Six of these are needed a year, as the upper and lower faces of the arm that carries a flying robot's motor; a 6.4 mm core keeps each pair 6.7 mm apart between mid-planes. With the motor's axis as datum and x along the arm, 4.8 mm sleeves pass at radius 8 mm (45° and 225°), at radius 9.5 mm (135° and 315°), and at (118, 0), (150, 0), (-4.6, 17.2) and (-16.1, -19.1), and 5.2 mm pegs at (11.5, 23.0) and (7.4, 16.1). The motor blows cooling air down through four openings at radius 9 mm, on the axes, and has a clip under its centre. A 24 mm wide joint grips the arm from x = 102 mm on, and a hard landing lifts it with 113 N at (9.4, 19.6). Carbon fibre can't be cut here.

The landing load sets the strength. At the joint's edge the moment is 113 x (102 - 9.4) = 10.5 N m. Over a pair of 0.3 mm skins, 23.6 mm wide and 6.7 mm apart, that is about 220 MPa. 7075-T6 yields near 500, so the thin sheet is enough.

The skin is 23.6 mm wide in its 24 mm joint, and runs 6.8 mm past the last sleeve. Round the motor it widens to a pad about 52 to 58 mm across, which takes in the outlying sleeves and pegs. A 10 mm radius eases the step between the two.

Sleeve holes are 5.0 mm and peg holes 5.4 mm, with room for adhesive. An 8 mm hole clears the motor's clip, and four 4.2 mm holes pass its air. All of it is flat profile, so one laser program makes the part. The edge lies 0.2 mm inside the core's, away from hands.

The model, in CadQuery:

```python
"""Motor arm skin."""

from math import cos, radians, sin
import cadquery as cq

MOTOR_REACH = 150
SKIN = 0.3
SETBACK = 0.2  # the deburred skins end behind the core's edge, so that no foil stands out at hands, ties and tape
MOTOR_ARM = cq.Location((0, 0, 0), (0, 0, 1), 90)
HALF = 12
MOTOR_OUTLINE = [(-25, 26, 6), (15, 29, 6), (23, HALF, 10), (MOTOR_REACH + 7, HALF, 3)]
MOTOR_LEG_SCREWS = (0, 32)
FORK_SCREWS = [(MOTOR_REACH - x, 0) for x in MOTOR_LEG_SCREWS]
SLEEVE_HOLE = 5
LONG_ROD = cq.Location((0, 42, 0), (0, 0, 1), 59)
LONG_TIE = -38
CROSS_ROD = cq.Location((0, -20, 0), (0, 0, 1), -17.5)
CROSS_TIES = (-21, 17)
CHANNEL_PITCH = 8
PEG_HOLE = 5.4
PEGS = [(LONG_TIE, side * CHANNEL_PITCH / 2) for side in (-1, 1)]
EAR_REACH = 9.5
GUARD_SCREWS = [(x, EAR_REACH) for x in CROSS_TIES]
MOTOR_HOLES = [(r * cos(radians(a)), r * sin(radians(a))) for r, a in ((8, 45), (9.5, 135), (8, 225), (9.5, 315))]  # M3 on the 16 x 19 cross
MOTOR_RELIEF, PLATE_VENT = 8, 4.2  # the cooling air leaves through the plate
WINDOWS = 4
WINDOW_R = 9


def on_arm(rod, points):
    """Where a rod's points lie in the motor arm's frame, as (x, y)."""
    places = [MOTOR_ARM.inverse * rod * cq.Location((x, y, 0)) for x, y in points]
    return [place.toTuple()[0][:2] for place in places]


def both_sides(half):
    return [(x, -y, r) for x, y, r in half] + half[::-1]


corners = both_sides(MOTOR_OUTLINE)
outline = cq.Wire.makePolygon([cq.Vector(x, y, 0) for x, y, _ in corners], close=True)
for x, y, r in corners:
    corner = min(outline.Vertices(), key=lambda v: (v.Center() - cq.Vector(x, y, 0)).Length)
    outline = outline.fillet2D(r, [corner])

result = (
    cq.Workplane("XY")
    .add(outline)
    .toPending()
    .offset2D(-SETBACK)
    .pushPoints([(0, 0)])
    .circle(MOTOR_RELIEF / 2)
    .pushPoints([(WINDOW_R * cos(radians(i * 360 / WINDOWS)), WINDOW_R * sin(radians(i * 360 / WINDOWS))) for i in range(WINDOWS)])
    .circle(PLATE_VENT / 2)
    .pushPoints(MOTOR_HOLES + FORK_SCREWS + on_arm(CROSS_ROD, GUARD_SCREWS))
    .circle(SLEEVE_HOLE / 2)
    .pushPoints(on_arm(LONG_ROD, PEGS))
    .circle(PEG_HOLE / 2)
    .extrude(SKIN)
)
```
